The first gear of a servo gearbox has to grip the motor's plain 9 j6 shaft, which reaches up to 30 mm from the motor face, z = 0. It must hold 10 Nm without slipping, run at 2.8 Nm and release again for a motor change. One bearing, 15 x 35 x 15.9, carries it from z = 30 and is already in its housing when the part is pushed in from the motor side. A seal for a 20 mm land fills z = 24.5 to 29.5 and keeps grease from the motor. The grip has a 35 mm room from z = 7 to 23, with a port for a hexagon key at z = 13.5, 9 mm off the axis. The mating wheel has 30 teeth, module 0.5, 20 degrees, lies 14.5 mm away and spans z = 53.5 to 62.5. Speeds reach 6,000 rpm. 1,500 a year.

The centre distance asks for 2 x 14.5 / 0.5 - 30 = 28 teeth. With an addendum of 0.9 modules they measure 14.9 mm across and slide through the 15 mm bearing. The part is case-hardened 16MnCr5, turned, drilled, slit and hobbed; the collar stays soft so that it can flex.

A 28 mm collar is cut by a 0.8 mm slit whose curved end leaves a hinge opposite the screw. An M4 screw at 5 Nm pulls about 6.3 kN; with its leverage about the hinge the grip should be near 12 Nm, to be tested. The head sits in a shallow notch, which leaves a thick ear under it.

Behind the collar a 12.5 mm neck lets it close without bending the seal land. The slit ends at z = 23.3, before the seal, and the shaft bore is blind, so grease cannot reach the motor. A 6 mm hole in the rim balances the notch and slit.

The model, in CadQuery:

```python
"""Input pinion."""

from math import acos, cos, pi, radians, sin, tan
import cadquery as cq

EDGE = 0.4
TIGHT = 0.01
INPUT_BEARING = (15, 35, 15.9)  # 3202: its two rows bear 21 apart and carry the overhung pinion without the motor
INPUT_SEAL = (20, 30, 5)
SHAFT_CLIPS = {8: (7.6, 1.5, 3.2, 1.2, 2, 0.8), 10: (9.6, 1.8, 3.3, 1.5, 2.4, 1), 15: (14.3, 2.2, 3.6, 1.7, 3.3, 1)}  # DIN 471: groove, back, lug, hole, gap, thickness
SHAFT_SLOT = 1.1
UNDERCUT, NECK_R, NECK_FILLET = 0.5, 1.5, 0.5  # off the diameter, at ground shoulders; fillets of the clamp's neck and of the others
MODULE, PRESSURE = 0.5, radians(20)
OFFSET_BACKLASH = 0.04
PINION_Z = 28
SHORT = 0.9
INPUT_BEARING_AT = 30
INPUT_CLIP_AT = INPUT_BEARING_AT + INPUT_BEARING[2]
MOTOR_SHAFT, MOTOR_BORE_END, BORE_LEAD = 9, 31, 0.8  # for an IEC 60072 motor shaft, 9 j6 and up to 30 long
MOTOR_BORE = MOTOR_SHAFT + 0.02  # F7
COLLAR_D, COLLAR_AT, COLLAR_END = 28, 8.5, 18.5
CLAMP_SCREW = 4
CLAMP_HOLE = 4.5
CLAMP_OFFSET, CLAMP_SEAT, CLAMP_NOTCH = 9, 7.5, 5.2  # a shallow notch leaves a thick ear under the screw's head
CLAMP_AT = (COLLAR_AT + COLLAR_END) / 2
BALANCE_D, BALANCE_DEPTH, BALANCE_ANGLE = 6, 3.4, 151  # drilled in the rim, against the screw's seat and the slit: balanced to G6.3
SLIT, SLIT_END, FLEX_D, FLEX_END = 0.8, 23.3, 12.5, 24.2  # the thin neck lets the collar close
SAW, SAW_AT = 50, 8.6  # the slit crosses the whole face; behind it the saw's arc leaves the hinge, opposite the screw
LAND_LEAD, PINION_SHOULDER = 1.4, 18.4  # the seal's lead-in
PINION_JOURNAL_END, PINION_NECK, PINION_AT, PINION_END = 48, 12.5, 53.8, 61.8
POINT = 0.3  # length of a drill's point, in diameters


def turned(*corners):
    """A solid about z, from the (diameter, z) corners of its outline."""
    outline = dict.fromkeys([(0, corners[0][1]), *corners, (0, corners[-1][1])])
    return cq.Workplane("XZ").polyline([(d / 2, z) for d, z in outline]).close().revolve(360, (0, 0, 0), (0, 1, 0))


def corner(part, d, *heights):
    """The circular edges of that diameter at those heights."""
    return part.edges("%CIRCLE").filter(
        lambda edge: any(abs(2 * edge.radius() - d) + abs(edge.Center().z - z) < 1e-4 for z in heights)
    )


def ring(bore, outside, width, at=0):
    return cq.Workplane("XY", origin=(0, 0, at)).circle(outside / 2).circle(bore / 2).extrude(width)


def drilled(d, depth):
    """A blind hole along z from 0, with the drill's point."""
    return turned((d, 0), (d, depth), (0, depth + POINT * d))


def half_tooth(teeth, module, r, thinning, pressure=PRESSURE):
    """Half the angle that an involute tooth spans at radius r."""
    pitch_r = teeth * module / 2
    roll = acos(min(1, pitch_r * cos(pressure) / r))
    return pi / 2 / teeth - thinning / 2 / pitch_r + tan(pressure) - pressure - tan(roll) + roll


def gear(teeth, addendum, thinning, dedendum=1.25, pressure=PRESSURE):
    """A spur gear's outline, with a tooth on +x."""
    root, tip = MODULE * (teeth / 2 - dedendum), MODULE * (teeth / 2 + addendum)
    base = MODULE * teeth / 2 * cos(pressure)
    middle = 0.6 * base + 0.4 * tip

    def at(k, side, r):
        angle = 2 * pi * k / teeth + side * half_tooth(teeth, MODULE, r, thinning, pressure)
        return r * cos(angle), r * sin(angle)

    outline = cq.Workplane("XY").moveTo(*at(0, -1, root))
    for k in range(teeth):
        outline = (
            outline.lineTo(*at(k, -1, base))
            .threePointArc(at(k, -1, middle), at(k, -1, tip))
            .lineTo(*at(k, 1, tip))
            .threePointArc(at(k, 1, middle), at(k, 1, base))
            .lineTo(*at(k, 1, root))
            .lineTo(*at(k + 1, -1, root))
        )
    return outline.close()


land, journal = INPUT_SEAL[0], INPUT_BEARING[0] + TIGHT
pinion = turned(
    (COLLAR_D - 2 * EDGE, COLLAR_AT), (COLLAR_D, COLLAR_AT + EDGE), (COLLAR_D, COLLAR_END), (FLEX_D, COLLAR_END), (FLEX_D, FLEX_END), (land, FLEX_END),
    (land, INPUT_BEARING_AT - LAND_LEAD), (PINION_SHOULDER, INPUT_BEARING_AT), (journal, INPUT_BEARING_AT), (journal, PINION_JOURNAL_END - EDGE / 2),
    (journal - EDGE, PINION_JOURNAL_END), (PINION_NECK, PINION_JOURNAL_END), (PINION_NECK, PINION_END),
)
pinion = corner(pinion, FLEX_D, COLLAR_END, FLEX_END).fillet(NECK_R)
pinion = corner(pinion, PINION_NECK, PINION_JOURNAL_END).fillet(NECK_FILLET)
pinion = pinion.cut(ring(journal - UNDERCUT, journal, SHAFT_SLOT, INPUT_BEARING_AT))
pinion = pinion.cut(ring(SHAFT_CLIPS[INPUT_BEARING[0]][0], journal, SHAFT_SLOT, INPUT_CLIP_AT))

toothing = (
    gear(PINION_Z, SHORT, OFFSET_BACKLASH / 2)
    .extrude(PINION_END - PINION_AT)
    .rotate((0, 0, 0), (0, 0, 1), 180 / PINION_Z)
    .translate((0, 0, PINION_AT))
)
pinion = pinion.union(toothing)

pinion = pinion.cut(drilled(MOTOR_BORE, MOTOR_BORE_END))
pinion = pinion.cut(turned((MOTOR_BORE + 2 * BORE_LEAD, COLLAR_AT), (MOTOR_BORE, COLLAR_AT + BORE_LEAD)))

balance_hole = (
    drilled(BALANCE_D, BALANCE_DEPTH)
    .rotate((0, 0, 0), (0, 1, 0), -90)
    .translate((COLLAR_D / 2, 0, CLAMP_AT))
    .rotate((0, 0, 0), (0, 0, 1), BALANCE_ANGLE)
)
pinion = pinion.cut(balance_hole)

slit = cq.Workplane("XZ").center(SAW_AT + SAW / 2, SLIT_END - SAW / 2).slot2D(2 * SAW, SAW).extrude(SLIT / 2, both=True)
pinion = pinion.cut(slit)

# the screw head's seat
seat = cq.Workplane("XY", origin=(CLAMP_NOTCH, -CLAMP_SEAT - COLLAR_D, COLLAR_AT)).box(
    COLLAR_D, COLLAR_D, COLLAR_END + NECK_R - COLLAR_AT, centered=False
)
pinion = pinion.cut(seat)

clamp = cq.Workplane("XZ", origin=(CLAMP_OFFSET, 0, CLAMP_AT))
pinion = pinion.cut(clamp.circle(CLAMP_HOLE / 2).extrude(COLLAR_D))
pinion = pinion.cut(clamp.circle(CLAMP_SCREW / 2).extrude(-COLLAR_D))

result = pinion
```
